Design the sheet from which a 12-tooth servo motor stator is stacked, one tooth to a segment. Each segment is wound alone, then twelve are closed into a ring.

- Rotor: 38 mm diameter over its magnets, ten poles, up to 4500 r/min, with a 0.6 mm gap from magnets to teeth. A glass-fibre band round the magnets takes 0.2 mm of that gap and leaves 0.4 mm clear. The gap field averages 0.8 T over a tooth.
- Frame: 82 mm bore, shrunk on 0.09 mm tight.
- One 3 mm pin in the frame reaches in to 39.8 mm from the axis, behind the middle of a tooth, and keys the ring against 8 N m.
- An end cap's 1.6 mm peg enters on the tooth's centre line, 34.6 mm from the axis.
- Each tooth carries 36 turns of 0.95 mm wire over 0.25 mm film.
- The segments are laser-welded at their outer seams, and no bead may touch the frame.
- Stack length 60 mm; 28.8 million sheets a year.

At 4500 r/min the field alternates at 375 Hz, so the core is thin sheet: 0.5 mm M400-50A, 120 to a segment. It is blanked from strip that carries self-bonding varnish.

The tooth is 6 mm wide. It gathers 0.8 T over a 10.3 mm pitch, which makes about 1.4 T in the steel and leaves room for the peak current's share, except at the peg's hole in the end sheets. The yoke starts at 35 mm radius. That leaves about 62 mm² of slot on each side for 25.5 mm² of copper, 41% full before the film.

Shoes spread the tooth to 25° of its 30°, leaving a 1.7 mm slot opening.

A tongue of 0.98 mm radius lies in the next segment's 1 mm groove and lines up the ring. Half a weld groove at each outer corner, 0.7 mm deep, sinks the bead below the frame's bore.

Only one pin exists, but every sheet has the 3.04 mm keyway, so one die makes them all. The peg's hole is 1.7 mm. It narrows the tooth to 4.3 mm, where the magnets alone make 1.9 T and leave no room for the peak current. The peg is only 2 mm long, so this punch is gated: it pierces just the five sheets at each end of a segment, 2.5 mm deep, and the 110 between them keep the full 6 mm. Over the whole stack the tooth then averages 5.9 mm of steel at the hole, and the magnets make 1.4 T there. The program builds the sheet without the hole; `pegged=True` gives the end sheet.

The part in build123d (millimetres):

```python
"""Stator lamination S."""

import math
from functools import cache
from build123d import *

DRAFT = 1.5
SLIDE_FIT = 0.04
SHRINK_FIT = 0.09
SLOTS = 12
SHEET = 0.5  # laminations
SHOE_ANGLE, TONGUE = 12.5, 1  # half a tooth's shoe, the radius of the tongue between segments
WELD_GROOVE = (2.4, 0.7)  # width and depth; the laser bead between two segments lies sunk in it
CAP_PEG = (1.6, 2)


def around(radius, angles):
    return [(radius * math.cos(math.radians(a)), radius * math.sin(math.radians(a))) for a in angles]


def lean(depth, angle=DRAFT):
    return depth * math.tan(math.radians(angle))


class S:
    """The small motor's sizes that shape this sheet."""
    stator, rotor, gap = 82, 38, 0.6
    tooth, shoe_y, yoke_y = 6, 21.4, 35
    waist, pin = 43.8, (3, 4)  # the pin's outer end from the axis; its diameter and length


@cache
def make_stator_lamination(m, pegged=False):
    """One sheet of one segment, its tooth along y; a tongue on one side lies in the next segment's groove.
    The keyway in its back slides over the frame's pin. Only the five sheets at each end are pegged: their hole takes the insulator's peg."""
    bore_r, half_pitch = m.rotor / 2 + m.gap, 180 / SLOTS
    outer_r, (weld_width, weld_depth), (pin, pin_length) = (m.stator + SHRINK_FIT) / 2, WELD_GROOVE, m.pin
    weld_angle = math.degrees(weld_width / 2 / outer_r)
    tip, outer = around(bore_r, [90 - SHOE_ANGLE])[0], around(outer_r, [90 - half_pitch + weld_angle])[0]
    lip, slot_x = around(bore_r + 0.9, [90 - SHOE_ANGLE])[0], lean(m.yoke_y, half_pitch)
    weld_floor = around(outer_r - weld_depth, (90 - half_pitch, 90 - half_pitch + weld_angle / 2))
    joint_r = (math.hypot(slot_x, m.yoke_y) + outer_r - weld_depth) / 2
    tongue, groove = around(joint_r, (90 - half_pitch, 90 + half_pitch))
    with BuildPart() as lamination:
        with BuildSketch():
            with BuildLine():
                flank = Polyline(tip, lip, (m.tooth / 2, m.shoe_y), (m.tooth / 2, m.yoke_y), (slot_x, m.yoke_y), *weld_floor, outer)
                mirror(flank, Plane.YZ)
                ThreePointArc(tip, (0, bore_r), (-tip[0], tip[1]))
                ThreePointArc(outer, (0, outer_r), (-outer[0], outer[1]))
            make_face()
            with Locations(tongue):
                Circle(TONGUE - 0.02)
            with Locations(groove):
                Circle(TONGUE, mode=Mode.SUBTRACT)
            with Locations((0, m.waist - pin_length - 0.1)):
                Rectangle(pin + SLIDE_FIT, pin_length, align=(Align.CENTER, Align.MIN), mode=Mode.SUBTRACT)
            if pegged:  # a gated punch; the other sheets keep the tooth's full width
                with Locations(peg_point(m)):
                    Circle(CAP_PEG[0] / 2 + 0.05, mode=Mode.SUBTRACT)
        extrude(amount=SHEET, dir=(0, 0, 1))
    return lamination.part


def peg_point(m):
    return 0, m.yoke_y - CAP_PEG[0] / 4


# 110 of a segment's 120 sheets; the other ten are make_stator_lamination(S, pegged=True)
result = make_stator_lamination(S)
```
